- The plate under a seated rider's feet; it folds up for getting in. Datum: the middle of its rear edge, top face, 71 mm above the floor.
- A U-shaped steel hinge, 82 mm wide, stands on it from the rear edge to 28 mm ahead.
- A 3 mm steel rim, 28 mm high, stands flush along the rear and side edges and turns each rear corner with a 48 mm outside radius. Along the sides it falls from 60 mm ahead of the datum to 7 mm high at its end, 133 mm ahead.
- A 136 kg rider steps on it with full weight: 1,334 N, 75 mm ahead of the datum.
- Casters on both sides sweep circles of 150 mm radius, centred 319 mm out and 74 mm ahead.
- Shoes, wet soles and cleaning; indoors. 60 a year.

A person's whole weight lands ahead of a narrow hinge. The step is 1,334 N × 47 mm = 63 N·m at the hinge's front. If only the hinge's 82 mm of width carried it, a 5 mm plate would see about 184 MPa. S355 bears that, and the rims spread the load further.

The plate is a flat laser-cut blank, 284 mm wide and 159 mm deep. Its sides stay about 27 mm clear of the swinging casters. The rear corners follow the rim's 48 mm radius, so the strip lies flush; the front corners have 26 mm, kinder to ankles.

There are no holes or bends, since hinge and rims are welded on top. The underside stays smooth, 66 mm above the floor. Powder coating after welding protects all of it together.

The coated top alone is smooth, and wet soles would slip on it. So a self-adhesive anti-slip tread with mineral grit, 240 × 100 mm, is stuck on after coating, from 40 to 140 mm ahead of the rear edge. It lies under the step at 75 mm, 12 mm clear of the hinge and 19 mm clear of the side rims. Its corners are rounded, so that shoes and cleaning don't lift them.

The model, in FreeCAD:

```python
"""Footplate."""

import FreeCAD as App
import Part
from FreeCAD import Vector

FOOT_HALF = 142
FOOT_FRONT = -584
FOOT_BACK = -425
FOOT_T = 5
FOOT_R = (26, 48)


def upright_edges(shape, y):
    """The edges through the plate's thickness at y."""
    return [
        e for e in shape.Edges
        if abs(e.CenterOfMass.z + FOOT_T / 2) < 0.01 and abs(e.CenterOfMass.y - y) < 0.01
    ]


depth = FOOT_FRONT - FOOT_BACK
# the top takes a 240 x 100 anti-slip tread after coating
plate = Part.makeBox(2 * FOOT_HALF, -depth, FOOT_T, Vector(-FOOT_HALF, depth, -FOOT_T))
plate = plate.makeFillet(FOOT_R[0], upright_edges(plate, depth))
plate = plate.makeFillet(FOOT_R[1], upright_edges(plate, 0))

result = plate
Part.show(result)
```
